Between two ribs near a drone's wing tip, at 2,550 and 2,810 mm from the centreline, the 1.1 mm polycarbonate skins need an upright support that keeps them from buckling. It stands parallel to the main spar and 90 mm behind its axis, a line 14.5 mm behind the spar's front face, next to a similar support 8 mm thick at 48 mm; the free strip between the two may be 34 mm at most. The skins are about 38 mm apart at the inner rib and 35 mm at the outer one. A rear spar closes in on this line toward the tip. Each wing has one, which makes 80 a year.

The support only has to hold two thin skins at their distance, so rigid foam is enough, and it adds little mass far out on the wing. Laser cutting from flat sheet gives the tapered outline directly.

At 8 mm thick and 90 mm behind the spar, it leaves 42 - 8 = 34 mm to its neighbour. The 8 mm also gives the adhesive a broad edge on each skin. Both edges follow the wing's section, 0.1 mm inside the skins at the rear face. They are cut square while the wing thins aft, so at the front face the gap grows to about 1 mm above and 0.4 mm below; the adhesive must be a gap-filling one.

It runs from 2,560 to 2,800 mm and stops short of both ribs, so it needs no slots and drops in from above. It ends at the outer rib because the rear spar is already within about 5 mm there and goes on closing in. Just past that rib the free strip from the support at 48 mm to the rear spar is still about 47 mm wide, and buckles at about half the strain of a 34 mm strip: (34 / 47)² = 0.52. Bending has nearly died out so near the tip, but the sun can be too much: a 34 mm strip stays flat to 0.40 % of strain, so this one to 0.40 × 0.52 = 0.21 %, while polycarbonate that warms by 35 K on a cool spar is squeezed by up to 35 × 0.0065 = 0.23 %. The wing therefore needs one more 8 mm foam support there, 68 mm behind the spar's axis and from 2,820 to 3,040 mm; it leaves 12 mm free ahead of it and at most 26 mm behind.

The part in FreeCAD (millimetres):

```python
"""Web 9, lying flat: x runs along it toward the wing tip, y is up from the wing's chord plane, and z is its thickness.

x starts square behind the point where the spar's axis crosses the centreline, so 2,560 to 2,800 mm from the centreline become x = 2,663 to 2,911.
"""

import math
import FreeCAD as App
import Part
from FreeCAD import Vector

SEAM = 0.09  # half the bond line between an upper and a lower skin
BOND = 0.1  # bond line round ribs, frames and coamings
APEX_Y, SWEEP = 330, 0.28  # leading edge on the centreline, and its run aft per mm of span
APEX_CHORD, TAPER = 592, 0.09
THICK, CAMBER = 0.125, 0.015  # shares of the chord
TAIL = 0.8
SPAR_SHARE = 0.3
SPAR_Y, SPAR_RUN = APEX_Y - SPAR_SHARE * APEX_CHORD, SWEEP - SPAR_SHARE * TAPER
SPAR_ANGLE = math.degrees(math.atan(SPAR_RUN))
SPAR_COS = math.cos(math.atan(SPAR_RUN))
WEB = 8


def spread(start, end, count):
    return [start + (end - start) * k / (count - 1) for k in range(count)]


def aerofoil(side, t, chord, thick, camber):
    """Height of the upper (side 1) or lower (side -1) surface at t squared of the chord: NACA thickness on a reflexed mean line."""
    u = t * t
    half = 5 * thick * (0.2969 * t - 0.126 * u - 0.3516 * u**2 + 0.2843 * u**3 - 0.1036 * u**4)
    return chord * (side * half + camber * u * (1 - u) * (0.8 - u) / 0.105) + side * (SEAM + TAIL * u)


def wing_height(side, x, y):
    """Height of the inner face of the right wing's skin."""
    chord = APEX_CHORD - TAPER * x
    t = math.sqrt((APEX_Y - SWEEP * x - y) / chord)
    return aerofoil(side, t, chord, THICK, CAMBER)


def between_skins(aft, start, end, thick, count=16):
    """The outline of an upright plate, parallel to the spar, that fills the wing from start to end."""
    edges = []
    for side in (1, -1):
        points = []
        for k in spread(0, 1, count):
            s = start + (end - start) * k**1.7
            faces = [SPAR.multVec(Vector(s, -aft + w, 0)) for w in (-thick / 2, thick / 2)]
            points.append(Vector(s, side * (min(side * wing_height(side, p.x, p.y) for p in faces) - BOND), 0))
        edges.append(points)
    upper, lower = edges
    top, bottom = Part.BSplineCurve(), Part.BSplineCurve()
    top.interpolate(upper)
    bottom.interpolate(lower)
    return Part.Face(Part.Wire([
        top.toShape(),
        Part.LineSegment(upper[-1], lower[-1]).toShape(),
        bottom.toShape(),
        Part.LineSegment(lower[0], upper[0]).toShape(),
    ]))


def plate(outline, thick):
    """A flat piece, centred on its middle plane."""
    above = outline.extrude(Vector(0, 0, thick / 2))
    below = outline.extrude(Vector(0, 0, -thick / 2))
    return above.fuse(below).removeSplitter()


SPAR = App.Placement(Vector(0, SPAR_Y, 0), App.Rotation(Vector(0, 0, 1), -SPAR_ANGLE))  # x along the right spar

aft, start, end = 90, 2560, 2800
outline = between_skins(aft, *(x / SPAR_COS + aft * SPAR_RUN for x in (start, end)), WEB)

result = plate(outline, WEB)
Part.show(result)
```
